Each tail panel of a drone has a hinged control surface let into its rear edge. At both ends of that cut-out the thin skins need a rib. All distances are from the panel's leading edge or its middle plane.

- Section: symmetrical, 260 mm chord, about 32 mm thick at its crest, with 0.8 mm plastic skins above and below.
- The cut-out starts 171 mm back and runs to the trailing edge. The rib stands right beside it, and the moving surface ends 2 mm from the cut-out's edge.
- A carbon tube of 16 mm, 57 mm back, is the panel's spar.
- A 6 mm plywood web, 157 to 163 mm back, carries the hinges and crosses the rib.
- A servo lead passes through, about 130 mm back.
- Air load at each end of a panel: about 60 N.
- 200 a year, four per aircraft. Every gram at the tail needs more weight in the nose.

Sixty newtons is little, and mass at the tail counts twice, so 3 mm birch plywood is enough. The laser cuts it complete, and varnish keeps out damp.

The outline follows the inner faces of both skins from near the nose back to where only 5 mm of height is left. The rib thus supports the free edges of the skins along almost the whole cut-out.

The spar passes through a 16.25 mm hole, with 0.25 mm for glue and over 6 mm of wood above and below. The web crosses in a half lap at the middle plane: the rib's slot opens downward and the web's upward, so both keep half their height. Between spar and web, from 80 to 145 mm, a window leaves a 6 mm margin along each skin. It saves mass and lets the servo lead through. All features are cut square through, so one drawing serves all four places.

CAD program (build123d, mm):

```python
"""Tail end rib."""

import functools
import math
from build123d import *

CHORD_Z = 462
TAIL_SECTION = (0, 260, 16, 16, 0.5, 0.3, 0.3, 1)
BODY_HALF = 420
EDGE = 0.8  # half the thickness of a trailing edge
TAIL_WALL = 0.8
BOND = 0.15
FIT = 0.05
LAP = 16
THIN = 3
THICK = 6
SLOT_PLAY, HOLE_PLAY = 0.15, 0.25  # a side in slots, and on the diameter of bonded seats
SURFACE_SPAN = 590
SURFACE_GAP = 2
TAIL_SPAR_Y = 57
TAIL_SPAR_D = 16
TAIL_WEB = (157, THICK)


def tail(x):
    """A tail panel, about the middle of its leading edge."""
    return TAIL_SECTION


def outer_point(surface, x, u, side):
    """(y, height) at the fraction u of the chord; side is 1 above the chord plane and -1 below."""
    front, back, high, deep, nose, crest_up, crest_down, full = surface(x)
    size, crest, full = (high, crest_up, 1) if side > 0 else (deep, crest_down, full)
    g = (u / crest) ** nose * (1 - u) / (1 - crest) * math.exp((1 / (1 - crest) - nose / crest) * (u - crest))
    return front + (back - front) * u, (size - EDGE * crest) * g * full / (1 + g * (full - 1)) + EDGE * u


def point(surface, x, s, side, inset):
    """The same, inset square to the surface; s runs from 0 to 1 and crowds the points at the nose."""
    u = max(s * s, 1e-9)
    y, z = outer_point(surface, x, u, side)
    y1, z1 = outer_point(surface, x, u * 0.9999, side)
    y2, z2 = outer_point(surface, x + 0.01, u, side)
    run = math.hypot(y - y1, z - z1)
    ny, nz = (z1 - z) / run, (y - y1) / run
    inset *= math.hypot(1, ((y2 - y) * ny + (z2 - z) * nz) / 0.01)
    return y - ny * inset, z - nz * inset


def solve(beyond, low, high):
    """Where between low and high the test turns true."""
    for _ in range(28):
        middle = (low + high) / 2
        low, high = (low, middle) if beyond(middle) else (middle, high)
    return high


@functools.cache
def reach(surface, x, side, inset):
    """The values of s between which the inset face stands clear of the chord plane."""
    if inset <= 0:
        return 0, 1
    return solve(lambda s: point(surface, x, s, side, inset)[1] > 0, 0, 0.5), solve(lambda s: point(surface, x, s, side, inset)[1] < 0, 0.5, 1)


def level(surface, x, y, side, inset=0.0):
    """z of the face at x, y."""
    s = solve(lambda s: point(surface, x, s, side, inset)[0] > y, *reach(surface, x, side, inset))
    return side * (point(surface, x, s, side, inset)[1] + BOND / 2)


def ring(*runs):
    """A closed wire: a fair curve through each run of points, and straight lines between the runs."""
    edges = []
    for run, following in zip(runs, runs[1:] + runs[:1]):
        if len(run) > 1:
            edges.append(Edge.make_spline(run, parameters=list(range(len(run)))))
        edges.append(Edge.make_line(run[-1], following[0]))
    return Wire(edges)


def steps(a, b, count):
    return [a + (b - a) * k / count for k in range(count + 1)]


def place(origin, z, x=None):
    return (Plane(origin, x_dir=x, z_dir=z) if x else Plane(origin, z_dir=z)).location


def rounded(corners):
    """A face through corners (u, v, radius)."""
    with BuildSketch(mode=Mode.PRIVATE) as outline:
        with BuildLine():
            Polyline([c[:2] for c in corners], close=True)
        make_face()
        for u, v, radius in corners:
            if radius:
                fillet(outline.vertices().sort_by_distance((u, v, 0))[0], radius)
    return outline.face()


def window(u0, u1, v0, v1, radius=0):
    return rounded([(min(u0, u1), v0, radius), (max(u0, u1), v0, radius), (max(u0, u1), v1, radius), (min(u0, u1), v1, radius)])


def disc(u, v, d):
    return Face(Wire.make_circle(d / 2, Plane((u, v, 0))))


class Lines:
    """The room between the skins along a plate: across the span (u = x) or along the chord (u = y)."""

    def __init__(self, surface, wall, station, across):
        self.surface, self.inset, self.faces, self.across = surface, wall + FIT, (station[0], sum(station)), across

    def z(self, u, side):
        return side * min(side * level(self.surface, *((u, face) if self.across else (face, u)), side, self.inset) for face in self.faces)

    def end(self, inside, outside, height):
        """Where the room has shrunk to this height."""
        return solve(lambda u: self.z(u, 1) - self.z(u, -1) < height, inside, outside)

    def face(self, places):
        return Face(ring([Vector(u, self.z(u, -1)) for u in places], [Vector(u, self.z(u, 1)) for u in places[::-1]]))

    def spanwise(self, half=None):
        if half:
            return self.face(steps(-half, half, 84))
        half = self.end(0, solve(lambda x: self.surface(x)[0] > self.faces[0] - 5, 0, BODY_HALF), 2 * LAP + 6)
        return self.face([half * math.sin(t) for t in steps(-1.3, 1.3, 48)])

    def chordwise(self, back=None, front=None):
        nose, edge = self.surface(self.faces[1])[:2]
        front = front or self.end(nose + 60, nose, 14)
        back = back or self.end(nose + 60, edge, 5)
        return self.face([front + (back - front) * t ** 1.7 for t in steps(0.1, 1, 26)] if front < nose + 20 else steps(front, back, 26))

    def window(self, a, b, margin, sill=None):
        """A lightening hole from a to b that leaves this margin above, and below too unless it has a sill."""
        a, b = sorted((a, b))
        corners = [(a, sill or self.z(a, -1) + margin), (b, sill or self.z(b, -1) + margin), (b, self.z(b, 1) - margin), (a, self.z(a, 1) - margin)]
        radius = min(12, round(0.3 * min(corners[3][1] - corners[0][1], corners[2][1] - corners[1][1])))
        return rounded([(*corner, radius) for corner in corners])


def slot(station, lap, way):
    """Half of a half lap for the plate at this station, open upward (1) or downward (-1)."""
    return window(station[0] - SLOT_PLAY, sum(station) + SLOT_PLAY, *sorted((lap, way * 300)))


def plate(outline, thickness, cuts=(), tabs=()):
    with BuildPart() as part:
        with BuildSketch():
            add([outline, *tabs])
            if cuts:
                add(list(cuts), mode=Mode.SUBTRACT)
        extrude(amount=thickness)
    return part.part


TAIL_END_RIB = (SURFACE_SPAN / 2 + SURFACE_GAP, THIN)
AIR = Pos(0, 0, CHORD_Z)
X = Vector(1, 0, 0)
Y = Vector(0, 1, 0)


def across(station, hand=1, base=AIR):
    """The place of a plate that stands across the aircraft."""
    return base * place((0, sum(station) if hand > 0 else station[0], 0), -hand * Y, hand * X)


lines = Lines(tail, TAIL_WALL, TAIL_END_RIB, False)

result = plate(lines.chordwise(), THIN, [slot(TAIL_WEB, 0, -1), disc(TAIL_SPAR_Y, 0, TAIL_SPAR_D + HOLE_PLAY), lines.window(80, 145, 6)])
```
